Cables enter a dynamometer's head through a closed box on its end wall. Positions are from the box's centre on that wall; "out" is the distance from the wall.

- Four M4 screws come from inside the wall, at 55 mm to either side and 16 above and below. The wall's opening is 94 wide and 58 high, with its middle 3 above centre.
- Two panel sockets with M16 × 1.5 bodies face outward, 16 above centre, one 20 to the left and one 8 to the right. Their bodies reach 8 mm in, with stiff wires behind.
- One M12 × 1.5 socket faces down, 26 out.
- A clip for a hand switch takes two M3 screws on the outward face, 42 to the right, 8 above and below.
- A motor cap begins 61 above centre; the head's underside is 39 below.
- Patients tug the cord. 300 a year.

The mounting face, the outer face and the underside of this box all hold threads, so thin sheet would need nuts or inserts throughout. At 300 a year a casting die is not worth its price either. I mill the box from a 6061 block, with one deep pocket.

Outside it measures 124 × 76 × 58 mm, which ends 1 mm above the head's underside. Top, bottom and outer face are 6 mm thick: four turns of M16 × 1.5 for each socket, and the same for the M12 one. The two sides are 13 mm thick, because the M4 mounting threads run into them from the open face, 12 mm deep.

The pocket is 98 × 64 mm and 52 deep, so the wires can bend behind the sockets. Its corners have an 11 mm radius, which allows a stout cutter at that depth. The box is tumbled to soften its edges, then powder coated with all its threads plugged.

CAD program (build123d, mm):

```python
"""Cable box, seen from outside: X points right, Y up and Z out from the wall, whatever axis a constant's name ends in."""

from build123d import *

X, Y, Z = Vector(1, 0, 0), Vector(0, 1, 0), Vector(0, 0, 1)
SIDES = (-1, 1)
PITCH = {3: 0.5, 4: 0.7, 5: 0.8, 6: 1, 8: 1.25, 10: 1.5, 12: 1.75, 16: 2}
BOX_W = 124
BOX_H = 76
BOX_L = 58
BOX_WALL = 6
BOX_SCREWS = [(a * 55, b * 16) for a in SIDES for b in SIDES]
ENTRY_Y, ENTRY_Z, CORD_X, SWITCH_Y = (-20, 8), 16, 26, 42
DOWN = (Align.CENTER, Align.CENTER, Align.MAX)
CUT = Mode.SUBTRACT


def aim(point, out, across=None):
    """A place whose Z points along out and whose X points along across."""
    if across is None:
        across = X if abs(out.X) < 1e-9 else Y if abs(out.Y) < 1e-9 else Z
    return Plane(origin=point, x_dir=across, z_dir=out).location


def level(points, z):
    return [(x, y, z) for x, y in points]


def about(size, middle=0):
    return middle - size / 2, middle + size / 2


def outline(points, plane=Plane.XY):
    """A sketch through corners (u, v) or (u, v, radius)."""
    with BuildSketch() as sketch:
        Polygon(*[p[:2] for p in points], align=None)
        for u, v, radius in (p for p in points if len(p) == 3):
            fillet(sketch.vertices().sort_by_distance((u, v, 0))[0], radius)
    return plane * sketch.sketch


def oblong(us, vs, radius=0):
    return [(u, v, radius) if radius else (u, v) for u, v in ((us[0], vs[0]), (us[1], vs[0]), (us[1], vs[1]), (us[0], vs[1]))]


def prism(points, span, plane=Plane.XY, mode=Mode.ADD):
    extrude(outline(points, plane.offset(span[0])), span[1] - span[0], dir=plane.z_dir, mode=mode)


def holes(points, out, d, depth, sink=0):
    """Holes into the face that looks along out, countersunk at 90 degrees to the diameter sink."""
    with Locations(*[aim(p, out) for p in points]):
        Cylinder(d / 2, depth, align=DOWN, mode=CUT)
        if sink:
            Cone(d / 2, sink / 2, (sink - d) / 2, align=DOWN, mode=CUT)


def blind(points, out, d, depth):
    """Holes that end in the drill's point."""
    holes(points, out, d, depth)
    with Locations(*[aim(Vector(p) - out * depth, out) for p in points]):
        Cone(0, d / 2, 0.3 * d, align=DOWN, mode=CUT)


def tapped(points, out, size, depth):
    """Blind threads, with the tap drill two pitches deeper."""
    holes(points, out, size, depth)
    blind(points, out, round(size - PITCH[size] + 0.01, 1), depth + 2 * PITCH[size])


CLIP_SCREWS = [(SWITCH_Y, s * 8) for s in SIDES]

with BuildPart() as p:
    prism(oblong(about(BOX_W), about(BOX_H), 4), (0, BOX_L))
    prism(oblong(about(BOX_W - 26), about(BOX_H - 2 * BOX_WALL), 11), (0, BOX_L - BOX_WALL), mode=CUT)
    tapped(level(BOX_SCREWS, 0), -Z, 4, 12)
    holes([(y, ENTRY_Z, BOX_L) for y in ENTRY_Y], Z, 16, BOX_WALL)
    holes([(0, -BOX_H / 2, CORD_X)], -Y, 12, BOX_WALL)
    holes(level(CLIP_SCREWS, BOX_L), Z, 3, BOX_WALL)

result = p.part
```
